A platform's deck slides sideways on two guide beams. This part carries the outer end of one beam on the frame below.

Taking the frame's top face and the beam's centre line as datum:
- The beam is an 80 x 60 mm tube, 80 wide. It butts against this part from inboard, from 94.5 to 154.5 mm above the frame.
- A pad for the deck's rubber stop, 40 wide, stands on the beam against this part, up to 214.5 mm.
- The frame member below is a 50 mm wide tube; this part stands flush with its outer face.
- Load: up to 19 kN down from the beam, and 1.1 kN outward when the deck meets its stop.
- The height must not exceed 220 mm, as the deck passes above.

It is in plain view, indoors. Twenty are needed a year.

The beam's end needs a wall to stand against and a wide foot on the frame. One folded sheet gives both, with no tooling beyond the press brake: 6 mm S235, 550 wide and 215 high, with a 50 mm leg turned inboard at each end. The legs cover the frame tube's width and keep the sheet from folding over when the deck meets its stop. The inside bend radius is 8 mm.

Below the beam the load goes straight down. Over the beam's 80 mm width that is 19,000 / (80 x 6) = 40 MPa, in a panel less than 95 mm tall.

There are three openings: a 65 mm hole, a 35 x 80 mm slot and a 45 mm hole. The first two leave a solid column 180 mm wide under the beam. The third overlaps an upper corner of the beam's end and interrupts the weld along its top and one side, so the bottom and the other side have to carry. All edges are broken, as hands reach them. The model shows this along both faces of the sheet; the four 6 mm edges across it, at the legs' corners, are drawn sharp and must be ground too.

The model, in CadQuery:

```python
"""Left bracket."""

import cadquery as cq

HEAD_TUBE = (80, 100, 5)
FRAME_TUBE = (50, 80, 4)
TRACK = (150, 60, 8)  # the lift's channels: width, height, wall
EDGE_BREAK = 0.3  # ground by hand on the cut edges that lie open
TOP_Z = 660
STAGES = 3
STAGE = 585
PIVOT_Z = TOP_Z + TRACK[0] / 2
HEAD_Z = PIVOT_Z + STAGES * STAGE
FRAME_Z = HEAD_Z + TRACK[0] / 2 + HEAD_TUBE[1]
FRAME_TOP, LEDGE_TOP = FRAME_Z + FRAME_TUBE[1], 2960
BRACKET_W, BRACKET_LEG, BRACKET_T, BRACKET_R = 550, 50, 6, 8
LEFT_HOLES = [(25, 2895, 45), (145, 2800, 65)]  # x from the bracket's middle, height, diameter
LEFT_SLOT_AT, LEFT_SLOT = (-85, 2805), (80, 35)


def trough(width, leg):
    """The outside corners of a U that opens toward +Z."""
    half = [(width / 2, 0), (width / 2, leg)]
    return [(-x, z) for x, z in half[::-1]] + half


def folded(width, leg, thickness, radius, span):
    """Sheet bent to a U in XZ, from y = span[0] to span[1]; radius is the inside one."""
    outside = trough(width, leg)
    inside = [
        (width / 2 - thickness, leg),
        (width / 2 - thickness, thickness),
        (thickness - width / 2, thickness),
        (thickness - width / 2, leg),
    ]
    return (
        cq.Workplane("XZ", origin=(0, span[1], 0))
        .polyline(outside + inside)
        .close()
        .extrude(span[1] - span[0])
        .edges("|Y and >>Z[1]")  # the inside corners, then the outside ones
        .fillet(radius)
        .edges("|Y and <Z")
        .fillet(radius + thickness)
    )


# End of a guide beam; y is the height above the floor
end = folded(BRACKET_W, BRACKET_LEG, BRACKET_T, BRACKET_R, (FRAME_TOP, LEDGE_TOP))

# Outline, chamfered on both faces of the sheet
end = end.faces("<Y or >Y or >Z").edges("not (|X and >Z)").chamfer(EDGE_BREAK)

for x, z, diameter in LEFT_HOLES:
    end = end.cut(cq.Workplane("XY").center(-x, z).circle(diameter / 2).extrude(BRACKET_T))

end = end.cut(
    cq.Workplane("XY")
    .center(-LEFT_SLOT_AT[0], LEFT_SLOT_AT[1])
    .slot2D(*LEFT_SLOT, angle=90)
    .extrude(BRACKET_T)
)

# Openings, chamfered on both faces of the sheet
web = cq.selectors.BoxSelector(
    (-BRACKET_W / 2 + 20, FRAME_TOP + 1, -1),
    (BRACKET_W / 2 - 20, LEDGE_TOP - 1, BRACKET_T + 1),
    boundingbox=True,
)
result = end.edges(web).edges("not |Z").chamfer(EDGE_BREAK)
```
